A vertical bar behind the left bank of a tool cabinet locks seven drawers at once. Datum: cabinet floor (z = 0), line of the drawers' hooks (x = 0, outward positive).

- Hooks: centred at z = 86, 164, 242, 320, 398, 476 and 632; 1.9 mm thick, 24 mm high, with notches 8.3 mm long and 7 mm deep above and below. Locked, the bar must overlap the top barb by 5 mm.
- Lift: a 6.35 mm crank pin on a 10 mm radius about x = 33, z = 532. It raises the bar 9.1 mm from underneath. The pin's top is at z = 536 when locked.
- Three guides at z = 47, 359 and 671, with openings cut to suit the bar.
- Room: side wall at x = 51, cabinet back 30.6 mm behind the bar's front face, worktop at z = 731.
- It falls by its own weight, and jolts may throw it up against the worktop.
- Load: 200 N forward at any hook.
- 3,000 a year.

The bar has to be stiff between guides 312 mm apart, yet plain enough to slide. An angle does both: a 34 mm face toward the drawers and a 22 mm leg toward the back. In 2.28 mm S235 steel a 200 N pull near mid-span gives about 14,600 N mm. With a window cut out the section modulus is about 280 mm³, so the stress is 52 MPa.

Seven windows, 10 by 32 mm, take the hooks. Locked, each upper edge lies 7 mm above the hook's centre, 5 mm below the barb's top. Raised, the window clears the hook by about 4 mm above and below.

An arm 25 mm high reaches 47 mm outward and rests on the crank pin. It lies between the two top windows, where the hooks are furthest apart.

The bar is 694 mm long and runs 35 mm past the end guides. Thrown up 25 mm against the worktop, it still reaches 10 mm through the lowest guide and falls back. It is laser-cut and folded at this volume, and zinc-plated, as paint would rub off in the guides.

CAD program (OpenSCAD, mm):

```openscad
/*
Left lock bar.

The solid's x runs inward from the line of the hooks, y back from the bar's front face, and z up from its lower end,
which lies 12 mm above the cabinet floor when locked. The constants' heights count from the ground, 209 mm below that floor.
*/

$fn = 96;
eps = 0.01;

LOCK_T = 1.9;
CHANNEL_T = 2.28;
BAR_T = CHANNEL_T;
WIDTH = 1120;
POST = 38;
RAIL_Z = 741;
OPENING_X = WIDTH / 2 - POST;
// each size's drawer rows
SIZES = [["Wide", [0]],
         ["Left", [2, 3, 4, 5, 6]], ["Medium", [7]],
         ["Right", [2, 3, 4, 5]], ["Deep", [6]]];
TOP_DRAWER_Z = 877;
PITCH = 78;
ROWS = 8;
SLIDE_DROP = 36;  // from a drawer's top to its slides
ROW_ZS = [for (row = [0 : ROWS - 1]) TOP_DRAWER_Z - SLIDE_DROP - row * PITCH];
SIDE_SPACE = 13.2;
LOCK_X = WIDTH / 2 - POST / 2;
ROD_D = 6.35;
CRANK = 10;
PAST_CENTRE = 5;  // unlocked, the bar's weight holds the crank against the lock's stop
BAR_X = OPENING_X - SIDE_SPACE - LOCK_T / 2;  // the hooks pull in line with the trays' sides
BAR_OUT = 14;
BAR_IN = 20;
BAR_LEG = 22;
BAR_END = 35;  // past the end guides, so that a bar thrown up against the hooks or the worktop stays in them
ARM_H = 25;
WINDOW_W = 10;
WINDOW_H = 32;
WINDOW_R = 1;
ARM_X = LOCK_X + CRANK + 4;
ARM_Z = RAIL_Z + CRANK * sin(PAST_CENTRE) + ROD_D / 2;
GUIDE_ZS = [for (row = [ROWS, ROWS / 2, 0]) ROW_ZS[0] + PITCH / 2 - row * PITCH];  // every hook lies between two guides
BAR_Z = GUIDE_ZS[0] - BAR_END;
HOOK_H = 24;
OVERLAP = 5;

function arc(centre, r, from, to, steps = $fn / 4) =
    [for (i = [0 : steps]) let (a = from + (to - from) * i / steps) centre + r * [cos(a), sin(a)]];

module angle() {
    bend = [BAR_IN - 2 * BAR_T, 2 * BAR_T];
    linear_extrude(GUIDE_ZS[2] + BAR_END - BAR_Z)
        polygon(concat(
            [[-BAR_OUT, 0]],
            arc(bend, 2 * BAR_T, -90, 0),
            [[BAR_IN, BAR_LEG], [BAR_IN - BAR_T, BAR_LEG]],
            arc(bend, BAR_T, 0, -90),
            [[-BAR_OUT, BAR_T]]
        ));
}

module hanger() {
    translate([BAR_X - ARM_X, 0, ARM_Z - BAR_Z])
        cube([ARM_X - BAR_X, BAR_T, ARM_H]);
}

module window() {
    translate([0, BAR_T + eps, 0])
        rotate([90, 0, 0])
            linear_extrude(BAR_T + 2 * eps)
                offset(r = WINDOW_R)
                    square([WINDOW_W - 2 * WINDOW_R, WINDOW_H - 2 * WINDOW_R], center = true);
}

// An angle that hangs by its arm on the crank, with a window for each drawer's hook.
module lock_bar(sizes) {
    rows = [for (size = sizes) for (entry = SIZES) if (entry[0] == size) each entry[1]];
    difference() {
        union() {
            angle();
            hanger();
        }
        for (row = rows)
            translate([0, 0, ROW_ZS[row] + HOOK_H / 2 - OVERLAP - BAR_Z - WINDOW_H / 2])
                window();
    }
}

lock_bar(["Wide", "Left", "Medium"]);
```
